Job: the right upright of a framed battery door in a wooden wall telephone. The door is 193 mm wide and 258 mm high and tips outward about its foot.

Sizes are from the door's bottom end, its outer edge and its back face.
- Cabinet side: 0.5 mm from the outer edge.
- Pivot: a 4 mm steel pin, fixed in the door, 20 mm up and 11 mm from the back.
- Catch, in the cabinet side: a sprung 6 mm ball, 6 N, standing 1.5 mm proud, 238 mm up and 11 mm from the back. It must pull the door shut.
- Stop: the front edge of the cabinet's shelf meets the back face of the shut door, 245 to 257 mm up.
- Panel: steel, 0.91 mm thick, its edge 26.5 mm in from the outer edge and its rear face 6.5 mm from the back.
- Webbing strap: 3 mm wood screw in the back face, 204 mm up and 11.5 mm in.
- The top and bottom rails will copy your section and meet you at the corners.

The door weighs about 0.4 kg. We build 2,000 sets a year, one stile in each, for indoor use.

Mahogany, moulded along the grain. The section is 31 mm wide and steps from 16 mm thick at the outer edge to 14 and then 11 mm at the panel. A groove 1 mm wide and 5 mm deep holds the panel loosely, so the wood can move.

The ends are mitred, which carries the moulding round the corner. End grain glues poorly, so each mitre is slotted for a 3 mm key with 26 mm legs.

The catch ball reaches 1.0 mm past the 0.5 mm gap. A bevel 1.2 mm deep along the back of the outer edge, at 30 degrees to it, meets the ball on a slope instead of a corner. The ball then drops into a conical seat 1.4 mm deep. The seat's centre is 11.3 mm from the back, 0.3 mm ahead of the ball, so that the ball keeps drawing the door inward. With the door shut, the seat's flank holds the ball 0.28 mm in, and the spring pulls. In a seat 1.7 mm deep the ball would have to stand 1.52 mm proud to touch the flank, and it stands 1.5 mm.

The pin hole is 4.1 mm, 12 mm deep. The strap screw has a 2.1 mm pilot, 11 mm deep.

CAD program (FreeCAD, mm):

```python
"""Right door stile.

x runs up from mid-height, so the door's bottom end is at x = -129;
y runs in from the outer edge, and z forward from the back face.
"""

from math import radians, sqrt, tan

import FreeCAD as App
import Part
from FreeCAD import Vector

DOOR_W, DOOR_H, DOOR_T, DOOR_Z, FRAME_W = 193, 258, 16, 150, 31
FRAME_TIERS = [(16, DOOR_T, 1), (26, 14, 3), (FRAME_W, 11, 1)]  # width, height, radius
PANEL_Z = 6.5
PANEL_LAP = 5
KEY_LEG, KEY_T, KEY_Z = 26, 3, 2.5
PIVOT_END = 20
PIVOT_Z = 11
LEAD_IN = 1.2
LEAD_ANGLE = 30
SEAT_DEPTH = 1.4  # shallow enough to keep the ball pressed in
SEAT_ANGLE = 118
SEAT_LEAD = 0.3
STAY_X = 85
STAY_Z = 225


def frame_member(length):
    """Moulded, grooved for the panel, mitred and slotted for the keys; the outer edge lies on x."""
    (w1, h1, r1), (w2, h2, r2), (w3, h3, r3) = FRAME_TIERS
    x = -length / 2

    def lines(*points):
        return Part.makePolygon([Vector(x, y, z) for y, z in points]).Edges

    def rounding(w, h, r):
        mid = r * (1 - sqrt(0.5))
        return Part.Arc(
            Vector(x, w - r, h), Vector(x, w - mid, h - mid), Vector(x, w, h - r)
        ).toShape()

    profile = Part.Wire(
        lines((w3, h3 - r3), (w3, 0), (0, 0), (0, h1), (w1 - r1, h1))
        + [rounding(w1, h1, r1)]
        + lines((w1, h1 - r1), (w1, h2), (w2 - r2, h2))
        + [rounding(w2, h2, r2)]  # runs right down to the last tier
        + lines((w2, h3), (w3 - r3, h3))
        + [rounding(w3, h3, r3)]
    )
    member = Part.Face(profile).extrude(Vector(length, 0, 0))
    groove = Part.makeBox(length, PANEL_LAP, 1, Vector(x, FRAME_W - PANEL_LAP, PANEL_Z))
    mitre = make_prism(
        [
            Vector(-length / 2, 0, 0),
            Vector(length / 2, 0, 0),
            Vector(length / 2 - FRAME_W, FRAME_W, 0),
            Vector(FRAME_W - length / 2, FRAME_W, 0),
        ],
        Vector(0, 0, DOOR_T),
    )
    key = make_mitre_key()
    other_key = key.mirror(Vector(0, 0, 0), Vector(1, 0, 0))
    return (
        member.cut(groove)
        .common(mitre)
        .cut(key.translated(Vector(-length / 2, 0, KEY_Z)))
        .cut(other_key.translated(Vector(length / 2, 0, KEY_Z)))
    )


def make_prism(points, direction):
    return Part.Face(Part.makePolygon(points + points[:1])).extrude(direction)


def make_mitre_key():
    return make_prism(
        [Vector(0, 0, 0), Vector(KEY_LEG, 0, 0), Vector(0, KEY_LEG, 0)],
        Vector(0, 0, KEY_T),
    )


lead_in = make_prism(
    [
        Vector(-DOOR_H / 2, 0, 0),
        Vector(-DOOR_H / 2, LEAD_IN, 0),
        Vector(-DOOR_H / 2, 0, LEAD_IN / tan(radians(LEAD_ANGLE))),
    ],
    Vector(DOOR_H, 0, 0),
)
seat = Part.makeCone(
    SEAT_DEPTH * tan(radians(SEAT_ANGLE / 2)),
    0,
    SEAT_DEPTH,
    Vector(DOOR_H / 2 - PIVOT_END, 0, PIVOT_Z + SEAT_LEAD),
    Vector(0, 1, 0),
)
pin_hole = Part.makeCylinder(
    4.1 / 2, 12, Vector(PIVOT_END - DOOR_H / 2, 0, PIVOT_Z), Vector(0, 1, 0)
)
stay_hole = Part.makeCylinder(
    2.1 / 2, 11, Vector(STAY_Z - DOOR_Z, DOOR_W / 2 - STAY_X, 0)
)

result = frame_member(DOOR_H).cut(lead_in).cut(seat).cut(pin_hole).cut(stay_hole).removeSplitter()
Part.show(result)
```
